- Upright wall of the stand under a heavy glass-handling robot. It joins a floor plate to a top plate 448 mm above it.
- Both plates have round openings, 750 mm below and 740 mm above. Cables hang in a loop inside and must stay free.
- Eight ribs, 12 mm thick, stand outside at every 45° from 0°. Their inner edges lie at radius 400 mm.
- A fitter must reach the cable loop by hand. The way in is centred at 157.5° and 224 mm above the floor plate.
- A curved cover closes it: 40° wide, 360 mm high, lying on radius 400. Its four M6 screws sit at ±17.5° and ±140 mm from that centre.
- Loads: 60 kN m tilting, in any direction, and about 65 kN m twisting if the robot hits its end stop.
- Dry hall with glass dust. 300 a year.

The wall has to carry tilt and twist, and still let an arm in. A closed round tube does both with little steel, so I roll it from 10 mm S235 plate and weld the seam. S235 also welds readily to the plates and ribs.

The outside radius is 400, to meet the ribs. Tilting stress is 60 × 10⁶ / (π × 395² × 10) = 12 MPa, so strength leaves plenty for the opening. The 10 mm also leaves room for ten turns of M6 thread straight in the wall, with no welded nuts.

The hand hole is 30° wide, about 210 mm round the outside, and 300 high. It lies midway between two ribs, so neither is cut. The cover laps it by 5° at each side and 30 mm at top and bottom. Corners of 20 mm radius keep cracks from starting there. The hole is cut after the plate is rolled and its seam welded, with the torch pointing at the tube's axis. Cut in the flat plate, it would leave only 148 of the 448 mm to bend there, and the wall would kink and stay flat at the hole's edges, where the cover must lie. The four threads are tapped last.

The part in CadQuery (millimetres):

```python
"""Riser shell."""

import math
import cadquery as cq

RISER_H = 500
RISER_FOOT_T = 25
RISER_TOP_T = 27  # faced, tapped and reamed after welding
SHELL_R, SHELL_T, SHELL_H = 400, 10, RISER_H - RISER_FOOT_T - RISER_TOP_T
HATCH_TURN = 157.5
HATCH_HOLE = (30, 300)
HATCH_CORNER = 20
HATCH_BOLT_M = 6  # class 12.9, with medium thread lock
HATCH_BOLT_SPOTS = [(0, -140), (0, 140)]
HATCH_BOLT_TURNS = (-17.5, 17.5)


def hatch_outline(x):
    """The hatch opening at the distance x from the riser's axis."""
    spread = math.tan(math.radians(HATCH_HOLE[0] / 2))
    return cq.Sketch().rect(2 * x * spread, HATCH_HOLE[1]).vertices().fillet(HATCH_CORNER)


shell = cq.Workplane("XY").circle(SHELL_R).circle(SHELL_R - SHELL_T).extrude(SHELL_H)

x0, x1 = SHELL_R - 40, SHELL_R + 10
hatch = (
    cq.Workplane("YZ", origin=(x0, 0, SHELL_H / 2))
    .placeSketch(hatch_outline(x0), hatch_outline(x1).moved(cq.Location(cq.Vector(0, 0, x1 - x0))))
    .loft(ruled=True)
    .rotate((0, 0, 0), (0, 0, 1), HATCH_TURN)
)
shell = shell.cut(hatch)

# tapped through the wall
taps = (
    cq.Workplane("YZ", origin=(SHELL_R, 0, SHELL_H / 2))
    .pushPoints(HATCH_BOLT_SPOTS)
    .circle(HATCH_BOLT_M / 2)
    .extrude(-(SHELL_T + 3))
)
for turn in HATCH_BOLT_TURNS:
    shell = shell.cut(taps.rotate((0, 0, 0), (0, 0, 1), HATCH_TURN + turn))

result = shell
```
